Timing drive of a small four-stroke engine: this gear sits on the crankshaft and drives the camshaft at half speed. Axial positions are from the crankshaft's shoulder.

- The mating gear has 48 teeth of module 1.25 at 20°, between 0 and 8 mm. Its axis is 45 mm away.
- Shaft seat 18.03 mm, with a 3 mm wide key whose top is 10.2 mm from the axis. The key is centred at 4.5 mm.
- With the key pointing up (+z), the camshaft lies at x −27, z −36 mm. One of this gear's teeth must then point at it.
- A ball bearing's inner ring, 24.4 mm outside, begins at 11 mm. The gear limits the shaft's end play against it to 0.2 mm.
- The camshaft takes up to about 1 N m, at a crank speed of 5,200 rpm, in splashed hot oil.
- Fitters must be able to set the timing by eye.
- 50,000 a year.

Half speed against 48 teeth means 24 teeth, a pitch diameter of 30 mm and exactly the 45 mm between axes. The load is light: 1 N m at the mating gear's 30 mm radius is 33 N, or about 10 MPa at the root of a tooth 8 mm wide.

Teeth, hub and keyway share one axial direction, so the gear is pressed and sintered in steel, then hardened to 45 HRC. The 18 mm bore is ground, for a 0.03 mm press fit. The teeth are 0.05 mm thinner than nominal, for backlash.

A 24 mm hub carries the length on to 10.8 mm, so the gear stops 0.2 mm short of the bearing ring and no spacer is needed. The keyway reaches 10.4 mm from the axis. That clears the key and leaves about 2.9 mm below the tooth roots and 1.5 mm in the hub.

The tooth pattern is turned to put a tooth on the line to the camshaft. A shallow drilled dot, 14 mm out on that line, is the timing mark.

The part in CadQuery (millimetres):

```python
"""Crank gear."""

from math import acos, atan2, cos, degrees, pi, radians, sin, tan
import cadquery as cq

JOINT = 38
MODULE, TEETH, CAM, GEAR_Y, GEAR_T = 1.25, 24, (-27, -36), 27, 8
MESH = degrees(atan2(CAM[1], CAM[0]))
TIMING_KEY = (3, 6)
PINION_BORE = 18


def polar(r, angle):
    return r * cos(radians(angle)), r * sin(radians(angle))


def keyed(bore, turn, length):
    """A bore with the way for a timing key, at that angle."""
    way = (
        cq.Workplane("XZ")
        .transformed(rotate=(0, 0, turn))
        .rect(bore / 2 + 1.4, TIMING_KEY[0], centered=(False, True))
        .extrude(-length)
    )
    return cq.Workplane("XZ").circle(bore / 2).extrude(-length).union(way)


def gear_outline(teeth, start):
    """Involute teeth at 20 degrees with 0.1 of backlash; a tooth lies at the start angle."""
    pitch = MODULE * teeth / 2
    base, root, tip = pitch * cos(radians(20)), pitch - 1.25 * MODULE, pitch + MODULE
    involute = lambda r: tan(acos(min(base / r, 1))) - acos(min(base / r, 1))
    half = lambda r: degrees((pi * MODULE / 2 - 0.05) / (2 * pitch) + involute(pitch) - involute(r))
    radii = [root, max(base, root + 0.3), pitch, tip]
    profile = cq.Workplane("XZ").moveTo(*polar(root, start - 360 / teeth + half(root)))
    for turn in (start + 360 * k / teeth for k in range(teeth)):
        up, down = ([polar(r, turn + side * half(r)) for r in radii] for side in (-1, 1))
        profile = (
            profile.lineTo(*up[0])
            .lineTo(*up[1])
            .threePointArc(up[2], up[3])
            .lineTo(*down[3])
            .threePointArc(down[2], down[1])
            .lineTo(*down[0])
        )
    return profile.close()


GEAR_L = JOINT - GEAR_Y - 0.2  # leaves the crank its end float


def timing_mark(r, turn):
    """The two gears' marks face each other at top dead centre."""
    x, z = polar(r, turn)
    d, depth = 1.2, 0.3
    return (
        cq.Workplane("XY")
        .polyline([
            (0, GEAR_T),
            (d / 2, GEAR_T),
            (d / 2, GEAR_T - depth),
            (0, GEAR_T - depth - 0.6 * d / 2),
        ])
        .close()
        .revolve(360, (0, 0, 0), (0, 1, 0))
        .translate((x, 0, z))
    )


hub = cq.Workplane("XZ", origin=(0, GEAR_T, 0)).circle(24 / 2).extrude(-(GEAR_L - GEAR_T))

result = (
    gear_outline(TEETH, MESH)
    .extrude(-GEAR_T)
    .union(hub)
    .cut(keyed(PINION_BORE, 90, GEAR_L))
    .cut(timing_mark(14, MESH))
)
```
